A servo at the wrist of a hand-led arm sits between two prongs. This part goes round them, locks the servo in, and gives the operator's strap a hold. Datum: the wrist axis, left to right; the forearm runs up from it.

- Servo and prongs together: 40.4 mm wide, 25 mm deep. The case faces lie 16 mm from the middle. M2 pilots are 10.25 mm to each side, 29 mm up on one face and 32.8 mm on the other.
- The part slides on from below against a shoulder 49 mm up. Above that the forearm is 25 mm deep.
- The wrist link's rim, 32 mm from the axis and 30° below level at rest, must swing back and up by at least 60°.
- Strap: elastic, 20 mm wide, on the back.
- A flat lead, 3.9 x 1.3 mm, runs along one side.
- Pull on the servo: 100 N down. Indoor use, 200 a year.

A closed band holds both prongs against the case. Four M2 screws go through band and prong into the servo, and each takes 25 N of the pull. The band is 40.8 x 25.5 mm inside and 50 x 32.6 mm outside. Crush ribs under the screws close the 0.2 mm gap to the prongs.

On the back, a bridge leaves a way of 21 x 4.5 mm for the strap. Its outer wall runs on 8 mm past the band as a tab with a second slot, 21 x 3 mm, and passes the forearm with 8 mm to spare.

The band starts 21 mm above the axis, and the bridge's edge lies 23.8 mm back. The rim meets that edge after about 72°, so the part also serves as the wrist's stop.

Two hooks on one side hold the lead: it goes in on edge through 2.2 mm and lies flat behind the lips. PLA, printed with the opening upright and the tab on top.

The model, in CadQuery:

```python
"""Forearm sleeve. The origin is on the wrist axis: x runs up the forearm, z along that axis, and the back faces -y."""

import cadquery as cq

CASE_HOLE_Y = 10.25
CASE_HOLE_FRONT = 29
CASE_HOLE_REAR = 32.8
FIT, SLIDE, LEAD_IN = 0.2, 0.25, 0.6  # a side to push on; a side to slide; chamfer at mouths
RIB_FOOT, RIB_CREST, RIB_L, RIB_RAMP = 1.6, 0.8, 11, 2  # crush ribs bridge the FIT under the case screws, and give where a print is tight
M2_CLEAR = 2.4
M2_HEAD = 4.4
LINK_W = 25
PRONG_OUT = 20.2
SLEEVE_W = 32.6
SLEEVE_R = 3.5
SLEEVE_SEAT = 21.8
WIDE = 25
VENT_D = 4
FOUR_VENTS = (4, 8)
CLIP_L, CLIP_GAP, CLIP_T, CLIP_H, CLIP_LIP = 9, 4.6, 2.8, 4.4, 1.2  # the flat lead goes in on edge, and lies under both lips
FOREARM_SLEEVE = (21, 49, WIDE, (30, 39))
STRAP_W, STRAP_GAP, STRAP_WALL, STRAP_TAB, STRAP_PLATE_W = 21, 4.5, 3, 8, 54  # slots for a 20 mm elastic strap

CASE_SCREWS = {1: CASE_HOLE_FRONT, -1: CASE_HOLE_REAR}


def screw_ways(side, reach):
    """Clearance holes below the screw seats on one side and room for the heads above them."""
    seat = cq.Plane(origin=(CASE_SCREWS[side], 0, side * SLEEVE_SEAT), xDir=(1, 0, 0), normal=(0, 0, side))
    points = [(0, -CASE_HOLE_Y), (0, CASE_HOLE_Y)]
    holes = cq.Workplane(seat).pushPoints(points).circle(M2_CLEAR / 2).extrude(PRONG_OUT - SLEEVE_SEAT)
    heads = cq.Workplane(seat).pushPoints(points).circle(M2_HEAD / 2).extrude(reach)
    return holes.union(heads)


def crush_rib(side, y):
    """A rib along x through a case screw, from a wall FIT beyond the crest; both ends are ramps."""
    crest = cq.Plane(origin=(CASE_SCREWS[side], y, side * PRONG_OUT), xDir=(1, 0, 0), normal=(0, 0, side))
    return (
        cq.Workplane(crest)
        .rect(RIB_L, RIB_CREST)
        .workplane(offset=FIT)
        .rect(RIB_L + 2 * RIB_RAMP, RIB_FOOT)
        .loft(ruled=True)
    )


def lead_clip():
    """Two hooks on a face at z = 0, between which a lead runs along x."""
    inner, outer = CLIP_GAP / 2, CLIP_GAP / 2 + CLIP_T
    side_view = (
        cq.Workplane("XZ")
        .polyline([(CLIP_L / 2, -0.5), (CLIP_L / 2, 1), (CLIP_L / 2 - 2.5, CLIP_H),
                   (2.5 - CLIP_L / 2, CLIP_H), (-CLIP_L / 2, 1), (-CLIP_L / 2, -0.5)])
        .close()
        .extrude(outer, both=True)
    )
    hook = (
        cq.Workplane("YZ")
        .polyline([(inner, -0.5), (outer, -0.5), (outer, CLIP_H - 1), (outer - 1, CLIP_H), (inner - CLIP_LIP, CLIP_H),
                   (inner - CLIP_LIP, CLIP_H - 1), (inner, CLIP_H - 1 - CLIP_LIP)])
        .close()
        .extrude(CLIP_L / 2, both=True)
        .intersect(side_view)
    )
    return hook.union(hook.mirror("XZ"))


def sleeve_band(start, end, half, rows, vents=FOUR_VENTS):
    """A closed band round a servo and its prongs, screwed through them into the case."""
    opening = (
        cq.Workplane("YZ", origin=(start, 0, 0))
        .rect(LINK_W + 2 * SLIDE, 2 * (PRONG_OUT + FIT))
        .extrude(end - start)
    )
    band = (
        cq.Workplane("YZ", origin=(start, 0, 0))
        .rect(SLEEVE_W, 2 * half)
        .extrude(end - start)
        .edges("|X")
        .fillet(SLEEVE_R)
        .cut(opening)
        .faces(">X")
        .edges()
        .chamfer(LEAD_IN)
    )
    for side in CASE_SCREWS:
        for y in (-CASE_HOLE_Y, CASE_HOLE_Y):
            band = band.union(crush_rib(side, y))
        band = band.cut(screw_ways(side, half - PRONG_OUT))

    count, pitch = vents
    vent_points = [(x, (i - (count - 1) / 2) * pitch) for x in rows for i in range(count)]
    band = band.cut(
        cq.Workplane("XZ").pushPoints(vent_points).circle(VENT_D / 2).extrude(SLEEVE_W, both=True)
    )
    clip = lead_clip().rotate((0, 0, 0), (1, 0, 0), 180).translate((start + 2 + CLIP_L / 2, 0, -half))
    return band.union(clip)


def make_forearm_sleeve():
    start, end, half, _ = FOREARM_SLEEVE
    back = -SLEEVE_W / 2
    length = end - start + STRAP_TAB

    # bridge for the hand strap
    middle = ((start + end) / 2, back - STRAP_GAP / 2, 0)
    posts = (
        cq.Workplane("XY", origin=middle)
        .box(end - start, STRAP_GAP, 2 * (half - SLEEVE_R))
        .cut(cq.Workplane("XY", origin=middle).box(STRAP_W, STRAP_GAP, 2 * half))
    )
    slot = (
        cq.Workplane("XZ", origin=(end + STRAP_TAB / 3, back - STRAP_GAP, 0))
        .slot2D(STRAP_W, 3, 90)
        .extrude(STRAP_WALL)
    )
    tab = (
        cq.Workplane("XZ", origin=(start + length / 2, back - STRAP_GAP, 0))
        .rect(length, STRAP_PLATE_W)
        .extrude(STRAP_WALL)
        .edges("|Y and >X")
        .fillet(2)
        .cut(slot)
    )
    return sleeve_band(*FOREARM_SLEEVE).union(posts.union(tab))


result = make_forearm_sleeve()
```
